In a fire monitor's nozzle, water leaves through a ring gap of 4.6 mm between the mouth and a baffle on a long central stem. The gap must stay within 0.1 mm of that all round, or the jet leans and breaks up. Design the support that centres the stem just behind the baffle.

Its seat in the nozzle body is a 70 mm bore, 34.5 mm long, cut in one chucking with the mouth. The stem ends in a spigot of 13.96 mm with an 18 mm shoulder; the baffle's 22 mm neck clamps the support against that shoulder.

Up to 49 L/s of water at 12 bar passes, some of it with sand. The outlet gap has 1,100 mm² of area; leave at least one and a half times that here. The baffle's 4 kN of thrust is taken at the stem's other end and must not reach the body here. 40 a year.

Only two surfaces matter: the rim in the seat and the bore on the spigot, and how true they run to each other. I cut a wheel with four vanes from 6 mm stainless 304 plate, with stock on both, then grind rim and bore in one chucking.

The rim is finished to 69.95 mm and the bore to 14.00. The play is then 0.05 and 0.04 mm across, so the stem can sit at most 0.045 mm off centre, less than half of what the gap allows.

The vanes are 4 mm wide and the hub is a 22 mm square, set with its corners toward them. That leaves about 2,360 mm² for the water, twice the outlet's area. The windows' corners have 2 mm radii.

The rim is plain and has no shoulder, so the guide can slide along its seat. Thrust stays in the stem. Stainless resists the wet and the sand without a coating that would spoil the fit.

The model, in CadQuery:

```python
"""Stem guide."""

import cadquery as cq

STEM_D = 18
STEM_PILOT = 14
VANES_T = 6
VANES_D = 70

stock = 0

hub = (
    cq.Workplane("XY")
    .transformed(rotate=(0, 0, 45))
    .rect(STEM_D + 4, STEM_D + 4)
    .extrude(VANES_T)
)
vanes = (
    cq.Workplane("XY")
    .rect(VANES_D, 4)
    .extrude(VANES_T)
    .union(cq.Workplane("XY").rect(4, VANES_D).extrude(VANES_T))
)
windows = (
    cq.Workplane("XY")
    .circle(VANES_D / 2 - 3.5)
    .extrude(VANES_T)
    .cut(hub.union(vanes))
    .edges("|Z")
    .fillet(2)
)

result = (
    cq.Workplane("XY")
    .circle((VANES_D - 0.05 + 2 * stock) / 2)
    .circle((STEM_PILOT - 2 * stock) / 2)
    .extrude(VANES_T)
    .cut(windows)
)
```
